At each outer end of a floor squeegee, the end of a clamp strip and the corner of the plate above it are bare steel edges, at the widest point of the machine. I want them covered. Take the last M4 clamp screw as datum; it goes through the strip and may hold your part too. The strip's outer face is upright and very nearly flat (1,050 mm radius), and its lower edge is 13 mm below the screw. The plate's top is 21 mm above the screw. Its edge lies 2 mm inside the strip's face, and its end is 20 mm deep. Measured along the strip, the strip ends 19 mm outboard of the screw, and the plate's end slants out from there to 23 mm at its far corner. Stay at least 10 mm above the floor, which is 28 mm below the screw when the blades are pressed down. Wet service, no load except scrapes; 2,000 a year, as each robot has two.

An angle does this: one leg down over the strip, the other back over the plate. I laser-cut and bend it from 1.5 mm stainless 304, the same thickness throughout, with an inner radius of 1.5 mm. The upright leg reaches 16 mm below the screw, 3 mm past the strip's lower edge, and still 12 mm above the floor. The top leg lies 0.2 mm over the plate, so the bend doesn't hold the screw off its seat, and runs 24 mm back, across the full depth of the plate's end. A cap 34 mm wide, 17 to each side of the screw, would stop 2 mm short of the strip's end and 6 mm short of the plate's far corner, and leave bare the edges you want covered. So it is 50 mm wide, 25 to each side, with its four corners rounded to 3 mm and its edges deburred, lest it bring sharp corners of its own; it stands 2 mm past the plate's corner, and one part still fits both ends. Over that width the strip's curve falls away by only 0.3 mm, so the leg can stay flat. One 4.5 mm hole takes the existing screw, and the top leg keeps the part from turning on it.

CAD program (build123d, mm):

```python
"""Band cap. The origin is on the screw's axis, at the upright leg's inner face; Y is up, and Z points out of the strip."""

import math
from build123d import *

SIDES = (1, -1)
Z = Vector(0, 0, 1)
CLEAR = {3: 3.4, 4: 4.5, 5: 5.5, 6: 6.6, 8: 9}


def drill(places, d, deep=12, above=1):
    """Holes from each place along its -z."""
    add([Solid.make_cylinder(d / 2, deep + above, Plane(p).offset(-deep)) for p in places], mode=Mode.SUBTRACT)


def outline(points, radius=0):
    """A flat shape; a third number rounds that corner differently."""
    edges, corners = [], []
    for k, point in enumerate(points):
        p, a, b = (Vector(*points[i % len(points)][:2]) for i in (k, k - 1, k + 1))
        r, u, v = point[2] if len(point) > 2 else radius, (a - p).normalized(), (b - p).normalized()
        half = math.radians(u.get_angle(v)) / 2
        corners.append((p + u * (r / math.tan(half)), p + (u + v).normalized() * (r / math.sin(half) - r), p + v * (r / math.tan(half)), r))
    for (a, m, b, r), following in zip(corners, corners[1:] + corners[:1]):
        edges += [Edge.make_three_point_arc(a, m, b)] if r else []
        edges += [Edge.make_line(b, following[0])] if (b - following[0]).length > 1e-6 else []
    face = Face(Wire(edges))
    return face if face.normal_at().Z > 0 else -face


def bent(line, t, r=None):
    """The section of a sheet whose middle runs through these points, with the inner radius r at each bend."""
    p, r, sides = [Vector(*v) for v in line], r or t, []
    ways = [(b - a).normalized() for a, b in zip(p, p[1:])]
    for s in SIDES:
        side = []
        for k, point in enumerate(p):
            u, v = ways[max(k - 1, 0)], ways[min(k, len(ways) - 1)]
            corner = point + Z.cross(u + v) * (s * t / 2 / (1 + u.dot(v)))
            side.append((corner.X, corner.Y, 0 if k in (0, len(ways)) else r if u.cross(v).Z * s > 0 else r + t))
        sides.append(side)
    return outline(sides[0] + sides[1][::-1])


def prism(face, plane, start, end, mode=Mode.ADD):
    """Extrudes a flat shape from start to end along the plane's normal."""
    with BuildSketch(plane.offset(start), mode=Mode.PRIVATE) as sketch:
        add(face)
    extrude(sketch.sketch, amount=end - start, dir=plane.z_dir, mode=mode)


SIDE_VIEW = Plane.YZ
SQUEEGEE_TOP = 52
BLADE_SCREW_Z = 31
CAP_T = 1.5

top = SQUEEGEE_TOP - BLADE_SCREW_Z + CAP_T / 2 + 0.2
with BuildPart() as cap_:
    prism(bent([(-16, CAP_T / 2), (top, CAP_T / 2), (top, -24)], CAP_T), SIDE_VIEW, -25, 25)
    # the two corners at the free end of each leg
    fillet(cap_.edges().filter_by(Axis.Z).group_by(Axis.Y)[0] + cap_.edges().filter_by(Axis.Y).group_by(Axis.Z)[0], 3)
    drill([Pos(0, 0, CAP_T)], CLEAR[4])

result = cap_.part
```
